Lower half of a slide-in battery case for a toy quadcopter. y runs to the tail from the craft's centre, z up from the floor.

- Lid: meets it at z 27.1, 27.6 wide, y −22 to 86.
- Tunnel: 28.2 wide, on rails at z 19.35. The shell's tail wall ends at z 19.1, with its inner face near y 78.3.
- Cell: 25 × 12 × 53, from y −15.8; it swells slightly with age. A thermistor 0.5 thick and two flat copper strips lie on top of it.
- Socket at the front: 11 × 5.4, centred on z 27.1.
- Two boards, 24 wide, underside z 24.65, y 46 to 63.8 and 64.6 to 84.7, with holes at (±9, 61) and (±9, 80.5). The rear one has a USB-C port at the tail, 9.4 × 3.7 with play, and a lamp at x 8.2.

The battery must lock itself in, come out with one thumb, and stay in against 10 N. The case may not be openable by the user. 100,000 a year.

The lock is moulded into the tray, so it costs no extra piece. The tray is ABS, injection moulded, with 1.1 mm walls.

A tongue 11 mm wide and 1.8 mm thick is cut free of the floor from y 62 to just short of the tail. Its barb hangs 1.1 mm down and catches 0.8 mm of the shell's tail wall. A ridge near the tongue's end takes the thumb. Lifting the barb 0.8 mm strains the root by about 0.8%, which ABS stands many times. A post on the tongue meets the rear board at about 5°, before it can be overbent.

Cross ribs hold the cell with 0.6 mm free at each end, and the lid leaves 1.2 mm above it. The thermistor takes 0.5 mm of that, so 0.7 mm, or 6% of the cell's thickness, is left for swelling. That is too little: a pouch cell should have about 10%, or 1.2 mm. The lid must get pockets 0.5 mm deep over the thermistor and the strips, which leave 0.6 mm of its 1.1 mm wall there; the tray can stay as it is. Four bosses and some ribs carry the boards at z 24.65. The ports and the lamp get notches in the rim, so the mould needs no slides. A 0.3 mm ridge round the rim melts into the lid when the case is welded by ultrasound, which keeps users out.

The part in FreeCAD (millimetres):

```python
"""Battery tray."""

import FreeCAD as App
import Part
from FreeCAD import Vector
from math import radians, sin, tan

DRAFT = 1
BOSS_DRAFT = 0.5
SMALL_SCREW = dict(d=1.4, head=(2.7, 1.15), pilot=1.1, clear=1.7, boss=3.2, bore=3.1)
PACK_W = 27.6
PACK_H = 15.4
PACK_FRONT = -22
PACK_REAR = 86
PACK_Z = 19.4
PACK_WALL = 1.1
PACK_SEAM = PACK_Z + PACK_H / 2
JACK_W = 11
JACK_H = 5.4
JACK_L = 4.4
CELL_L = 53
CELL_PLAY = 0.6
CELL_FRONT = PACK_FRONT + JACK_L + 0.1 + PACK_WALL + CELL_PLAY
CELL_REAR = CELL_FRONT + CELL_L
LATCH_W, LATCH_T, LATCH_ROOT, LATCH_BARB, LATCH_END, LATCH_H, THUMB_H, LATCH_TURN = 11, 1.8, 62, 78, 84, 1.1, 3, 5
USB_W, USB_H = 9.4, 3.7  # USB-C receptacle, with play
CHARGE_LAMP, LAMP_NOTCH = (8.2, 83.2), 1.6
CHARGE = dict(w=24, front=64.6, rear=84.7, z=24.65, t=0.8, screws=[(-9, 80.5), (9, 80.5)])
PROTECTION = {**CHARGE, "front": 46, "rear": 63.8, "screws": [(-9, 61), (9, 61)]}
PACK_SCREWS = PROTECTION["screws"] + CHARGE["screws"]
JUMPER_Y = (61.3, 66.9)
TAB_Y = PROTECTION["front"] + 3.2


def both_sides(points):
    return [(side * x, y) for x, y in points for side in (1, -1)]


def post(at, d, z0, z1, draft=BOSS_DRAFT):
    """A round boss or core pin from z0 to z1: d across at its tip z1, thicker toward its root."""
    root = d / 2 + abs(z1 - z0) * tan(radians(draft))
    base, way = Vector(*at, z0), Vector(0, 0, z1 - z0)
    if draft:
        return Part.makeCone(root, d / 2, abs(z1 - z0), base, way)
    return Part.makeCylinder(d / 2, abs(z1 - z0), base, way)


def rib(x0, x1, y0, y1, z0, z1, draft=BOSS_DRAFT):
    """A rib or rectangular core from z0 to z1, of the given plan at its tip z1."""
    x0, x1 = sorted((x0, x1))
    y0, y1 = sorted((y0, y1))
    grow = abs(z1 - z0) * tan(radians(draft))
    wires = []
    for z, more in ((z0, grow), (z1, 0)):
        corners = [
            Vector(x0 - more, y0 - more, z),
            Vector(x1 + more, y0 - more, z),
            Vector(x1 + more, y1 + more, z),
            Vector(x0 - more, y1 + more, z),
        ]
        wires.append(Part.makePolygon(corners + corners[:1]))
    return Part.makeLoft(wires, True, True)


def pilot(at, screw, z0, z1):
    """The pilot hole of a thread-forming screw, with its lead-in at z0."""
    way = 1 if z1 > z0 else -1
    return post(at, screw["pilot"], z0, z1, 0).fuse(post(at, screw["pilot"], z0 - way * 0.05, z0 + way * 0.25, 45))


def pack_outline(inset, z):
    """The rounded outline of the battery's case at height z, moved inward by inset."""
    x, y0, y1 = PACK_W / 2 - 2, PACK_FRONT + 2, PACK_REAR - 2
    arcs = [
        Part.makeCircle(2 - inset, Vector(cx, cy, z), Vector(0, 0, 1), start, start + 90)
        for cx, cy, start in ((x, y1, 0), (-x, y1, 90), (-x, y0, 180), (x, y0, 270))
    ]
    edges = []
    for i, arc in enumerate(arcs):
        edges += [Part.makeLine(arcs[i - 1].Vertexes[-1].Point, arc.Vertexes[0].Point), arc]
    return Part.Wire(edges)


def pack_half(way, wall=0):
    """Lid (1) or tray (-1) of the battery's case; with wall, the room inside it."""
    depth = PACK_H / 2 - wall
    end = PACK_SEAM + way * depth
    half = Part.makeLoft([pack_outline(wall, PACK_SEAM), pack_outline(wall + depth * tan(radians(BOSS_DRAFT)), end)], True, True)
    return half.makeFillet(0.3 if wall else 0.6, [e for e in half.Edges if abs(e.CenterOfMass.z - end) < 0.001])


def pack_ports(way):
    """Notches for the socket in front and the charging port behind."""
    return [rib(-w / 2, w / 2, y - 1.5, y + 1.5, PACK_SEAM - way, PACK_SEAM + way * h / 2, DRAFT) for w, h, y in ((JACK_W + 0.1, JACK_H + 0.1, PACK_FRONT), (USB_W, USB_H, PACK_REAR))]


def lamp_notch():
    """In the tray's rear wall, beside the charging port: the charge lamp shines through it."""
    x = CHARGE_LAMP[0]
    return rib(x - LAMP_NOTCH / 2, x + LAMP_NOTCH / 2, PACK_REAR - 1.2, PACK_REAR + 1.5, PACK_SEAM + 1, PACK_SEAM - LAMP_NOTCH, 3)


def energy_director():
    """The ridge on the tray's rim that melts into the lid."""
    outer, inside = [
        Part.makeLoft([pack_outline(inset, PACK_SEAM), pack_outline(inset + 0.3 * tan(radians(taper)), PACK_SEAM + 0.3)], True, True)
        for inset, taper in ((0.15, 45), (PACK_WALL - 0.15, -45))
    ]
    return outer.cut(inside)


floor, inner, cell_end = PACK_Z + PACK_WALL / 2, PACK_W / 2 - PACK_WALL, CELL_REAR + CELL_PLAY
latch_stop = CHARGE["z"] - (LATCH_END - 1 - LATCH_ROOT) * sin(radians(LATCH_TURN)) - 0.05

tray = pack_half(-1).cut(pack_half(-1, PACK_WALL))
ribs = [
    rib(-7, 7, CELL_FRONT - CELL_PLAY - PACK_WALL, CELL_FRONT - CELL_PLAY, floor, PACK_SEAM + JACK_H / 2 + 0.6),  # between socket and cell
    rib(-inner - 0.3, inner + 0.3, cell_end, cell_end + PACK_WALL, floor, PACK_SEAM - 2),  # behind the cell
]
ribs += [post(at, SMALL_SCREW["boss"], floor, CHARGE["z"]) for at in PACK_SCREWS]
for side, y in both_sides([(1, TAB_Y), (1, JUMPER_Y[1])]):  # under the boards' front ends
    ribs.append(rib(side * (inner - 4), side * (inner + 0.3), y - 0.55, y + 0.55, floor, CHARGE["z"]))
for x, y in both_sides([(1, PACK_FRONT + 3.5), (1, PROTECTION["front"] - 2)]):  # ribs that locate the lid
    ribs.append(rib(x * (inner - 1.6), x * (inner + 0.3), y - 0.55, y + 0.55, floor, PACK_SEAM))
    ribs.append(rib(x * (inner - 1.5), x * (inner - 0.12), y - 0.5, y + 0.5, PACK_SEAM, PACK_SEAM + 1.5, DRAFT))
# the latch: a thick tongue, cut free of the floor, on a rib between two bosses
ribs.append(rib(-PACK_SCREWS[1][0], PACK_SCREWS[1][0], LATCH_ROOT - 1.6, LATCH_ROOT - 0.4, floor, CHARGE["z"] - 1.5))
ribs.append(rib(-LATCH_W / 2 - 0.2, LATCH_W / 2 + 0.2, LATCH_ROOT - 1, LATCH_END, floor, PACK_Z + LATCH_T))
tray = tray.multiFuse(ribs).removeSplitter()

slot = Part.makeBox(LATCH_W + 2, LATCH_END + 0.6 - LATCH_ROOT, LATCH_T, Vector(-LATCH_W / 2 - 1, LATCH_ROOT, PACK_Z))
tongue = Part.makeBox(LATCH_W, LATCH_END - 0.4 - LATCH_ROOT, LATCH_T, Vector(-LATCH_W / 2, LATCH_ROOT, PACK_Z))
tray = tray.cut(slot.cut(tongue))

# its barb, and the thumb's ridge, about as low as the shell's tail
latch = []
for profile in (
    [(LATCH_BARB - 3.5, PACK_Z), (LATCH_BARB - 0.5, PACK_Z - LATCH_H), (LATCH_BARB - 0.02, PACK_Z - LATCH_H), (LATCH_BARB, PACK_Z)],
    [(LATCH_END - 2.3, PACK_Z), (LATCH_END - 2, PACK_Z - THUMB_H), (LATCH_END - 0.7, PACK_Z - THUMB_H), (LATCH_END - 0.5, PACK_Z)],
):
    points = [Vector(-LATCH_W / 2 + 0.3, y, z) for y, z in profile]
    latch.append(Part.Face(Part.makePolygon(points + points[:1])).extrude(Vector(LATCH_W - 0.6, 0, 0)))
latch.append(rib(-2, 2, LATCH_END - 2.3, LATCH_END - 1, floor, latch_stop))  # meets the charge board before the tongue is overbent
tray = tray.multiFuse(latch).removeSplitter()

for at in PACK_SCREWS:
    tray = tray.cut(pilot(at, SMALL_SCREW, CHARGE["z"], PACK_Z + PACK_WALL))
tray = tray.fuse(energy_director()).removeSplitter()
for notch in [*pack_ports(-1), lamp_notch()]:
    tray = tray.cut(notch)

result = tray.removeSplitter()
Part.show(result)
```
